- Connects a suction hose to a flat face on a fruit-lifting machine. Three per machine, 60 a year.
- Hose end: a soft cuff, 49.5 mm bore, 62 mm outside, 40 mm long, tightened by a band clip.
- Flat face: port up to 44 mm, surrounded by an O-ring of 55 mm mean diameter and 3 mm cord in its own groove.
- Threads in that face: four M5, at ±18 and ±33 mm from the port's centre. Socket heads are 8.5 mm across and must be reached before the cuff goes on.
- Air: up to 50 L/s at 17 kPa below atmosphere, with some juice and dust.
- Two of the three ride on moving heads, so keep it light.

The air flow sets the bore. At 44 mm, 50 L/s moves at 33 m/s; a narrower bore would cost pressure with the square of the speed. The cuff wants 50 mm outside, which leaves a 3 mm wall, enough for the clip's squeeze.

Every surface but the screw holes is round, so I turn the part from thick-walled 6061 tube. Aluminium is light and doesn't rust.

The neck is 40 mm long, the cuff's full length, and its last 3 mm taper to 48 so the cuff starts easily. The flange is 90 mm across and 5 thick. It covers the O-ring with a plain flat face, and leaves 4.7 mm of metal outside the four 5.5 mm holes. The screw heads stay about 2 mm clear of the fitted cuff.

The model, in CadQuery:

```python
"""Spigot."""

import cadquery as cq

HOSE_BORE = 50
CUFF_L = 40
SPIGOT_FLANGE, SPIGOT_T, SPIGOT_BORE, SPIGOT_SCREW = 90, 5, 44, (18, 33)
CLEAR = {5: 5.5, 6: 6.6, 8: 9, 10: 11}  # ISO 273 medium clearance holes


def turned(*profile):
    """A body of revolution about z from (diameter, z) pairs."""
    return (
        cq.Workplane("XZ")
        .polyline([(d / 2, z) for d, z in profile])
        .close()
        .revolve(360, (0, 0), (0, 1))
    )


SPIGOT_PROFILE = [
    (HOSE_BORE - 2, SPIGOT_T + CUFF_L),
    (HOSE_BORE, SPIGOT_T + CUFF_L - 3),
    (HOSE_BORE, SPIGOT_T),
    (SPIGOT_FLANGE, SPIGOT_T),
    (SPIGOT_FLANGE, 0),
]

spigot = (
    turned((SPIGOT_BORE, SPIGOT_T + CUFF_L), *SPIGOT_PROFILE, (SPIGOT_BORE, 0))
    .faces("<Z")
    .workplane(origin=(0, 0, 0))
    .rarray(2 * SPIGOT_SCREW[0], 2 * SPIGOT_SCREW[1], 2, 2)
    .hole(CLEAR[5], SPIGOT_T)
)

result = spigot
```
